One pin, two jobs: it carries the shoe that an aircraft's nose tyre rests on, and the fixed end of the small cylinder that works a hold-down arm.

Along the pin, from the inner cheek's outside face, it passes:
- inner cheek, 0 to 25 mm
- shoe lugs, 26 to 41 and 111 to 126 mm
- outer cheek, 127 to 152 mm
- cylinder eye, 152.5 to 199.5 mm

All are bored 25 mm. The shoe rocks through 20°. The tyre presses on it with up to 13.7 kN, along a line that passes up to 130 mm from the pin's axis. The shoe's heel bears up against the cheeks 30 mm behind the axis and keeps the shoe from tipping, so the pin carries up to 70 kN. The cylinder pushes with up to 6.4 kN to raise its arm, and pulls with up to 4.8 kN while the arm holds the tyre down. A small keeper bar is welded to the inner cheek, its face 13.3 mm from the pin's axis. The welded stack varies a little in width. The pin must go in by hand and must not turn. It works close to wet ground. 80 a year.

The shoe governs. Its heel pushes against the cheeks with 13.7 × 130 / 30 = 59 kN, and with the tyre's own push the pin carries 70 kN, or 35 kN at each lug. A lug's middle lies 21 mm from the middle of its cheek, so the pin is bent by 735 N m. At 25 mm diameter that is 480 MPa. Hardened and tempered 42CrMo4 of this size yields at 750 MPa.

The overhung cylinder bends the pin less. Its eye's middle lies 36.5 mm from the middle of the outer cheek, so 6.4 kN bends the pin by 234 N m. At 25 mm diameter that is 152 MPa. But while the arm holds the tyre down, the cylinder pulls with 4.8 kN and bends the pin the same way as the shoe. The cheeks' middles are 127 mm apart, and the outer lug's middle lies 106 mm from the inner one, so the pull adds 4.8 × 36.5 × 106 / 127 = 146 N m there. With the shoe's 735 N m that makes 881 N m, or 574 MPa. The steel yields at 1.3 times as much.

I turn the pin from 42CrMo4, harden and temper it, grind it and zinc-plate it. The hard ground surface suits the rocking shoe. At 24.95 mm it slides in by hand through all five bores.

The head is 32 mm across and only 3 mm high. One side is milled flat, 13 mm from the axis. That leaves 0.3 mm to the keeper bar, which stops the pin from turning without a press fit.

Beyond the eye, 3 mm are left for shim rings that take up the stack's scatter. Then follows a circlip groove. The whole shank is 207 mm long.

CAD program (FreeCAD, mm):

```python
"""Shoe pin."""

import math
import FreeCAD as App
import Part
from FreeCAD import Vector

PLAY = 0.05  # running clearance, taken off each pin and shaft
LEAD = 1  # lead-in chamfer
SHIM = 3
UNIT_X = 222
CHEEK_GAP = 102
CHEEK_T = 25
CRANK_HUB_L = 47
SHOE_PIN_D = 25


def rod(d, start, end):
    """A round bar or bore from start to end along z."""
    return Part.makeCylinder(d / 2, end - start, Vector(0, 0, start))


def rims(part, d, *heights):
    """The circular edges of that diameter at those heights."""
    return [e for e in part.Edges
            if isinstance(e.Curve, Part.Circle)
            and abs(2 * e.Curve.Radius - d) < 0.02
            and any(abs(e.Curve.Center.z - z) < 0.01 for z in heights)
            and math.hypot(e.Curve.Center.x, e.Curve.Center.y) < 0.01]


CLIPS = {  # DIN 471: thickness, groove diameter, groove width, width, lug, shaft beyond the groove
    12: (1, 11.5, 1.1, 1.8, 3.3, 3), 20: (1.2, 19, 1.3, 2.6, 4, 3), 25: (1.2, 23.9, 1.3, 3, 4.4, 3),
    30: (1.5, 28.6, 1.6, 3.5, 5, 4), 35: (1.5, 33, 1.6, 3.9, 5.6, 4), 40: (1.75, 37.5, 1.85, 4.4, 6, 5),
}
END_PLAY = 0.3  # between a circlip and what it holds


def clip_end(d):
    """Length of a pin beyond what it holds."""
    return END_PLAY + CLIPS[d][2] + CLIPS[d][5]


def clip_groove(d, face, way):
    """A circlip's groove beyond the face at that height."""
    _, root, width, *_ = CLIPS[d]
    middle = face + way * (END_PLAY + width / 2)
    start, end = middle - width / 2, middle + width / 2
    return rod(root + 8, start, end).cut(rod(root, start, end))


LOW_HEAD = (32, 3)
FLAT_OUT = 0.5


def pin(steps, grooves, head=None):
    """A pin along z from its steps (diameter, start, end), its circlips (size, face, way) and a head (diameter, height) under z = 0."""
    bars = [rod(*step) for step in steps]
    first = (head[0], -head[1]) if head else steps[0][:2]
    if head:
        bars.append(rod(*first, 0))
    part = bars[0]
    if len(bars) > 1:
        part = part.multiFuse(bars[1:]).removeSplitter()
    shoulders = [(d, end) for (d, _, end), (after, _, _) in zip(steps, steps[1:]) if d - after > LEAD]
    part = part.makeChamfer(LEAD, [e for d, z in (first, *shoulders, steps[-1][::2]) for e in rims(part, d, z)])
    for groove in grooves:
        part = part.cut(clip_groove(*groove))
    return part


def slip_pin(head, d, grip):
    """Pushed in by hand up to its head, and kept by a circlip; what it holds lies between z = 0 and grip."""
    return [(d - PLAY, 0, grip + clip_end(d))], [(d, grip, 1)], head


CHEEK_IN, CHEEK_OUT = UNIT_X - CHEEK_GAP / 2 - CHEEK_T, UNIT_X + CHEEK_GAP / 2 + CHEEK_T
HUB_FACE = CHEEK_OUT + 0.5
SHOE_GRIP = HUB_FACE + CRANK_HUB_L + SHIM - CHEEK_IN
SHOE_PIN = slip_pin(LOW_HEAD, SHOE_PIN_D, SHOE_GRIP)
d = SHOE_PIN_D
sizes = SHOE_PIN

head_d, high = sizes[2]
part = pin(*sizes)
flat = Part.makeBox(head_d, head_d, high, Vector(-d / 2 - FLAT_OUT - head_d, -head_d / 2, -high))

result = part.cut(flat)
Part.show(result)
```
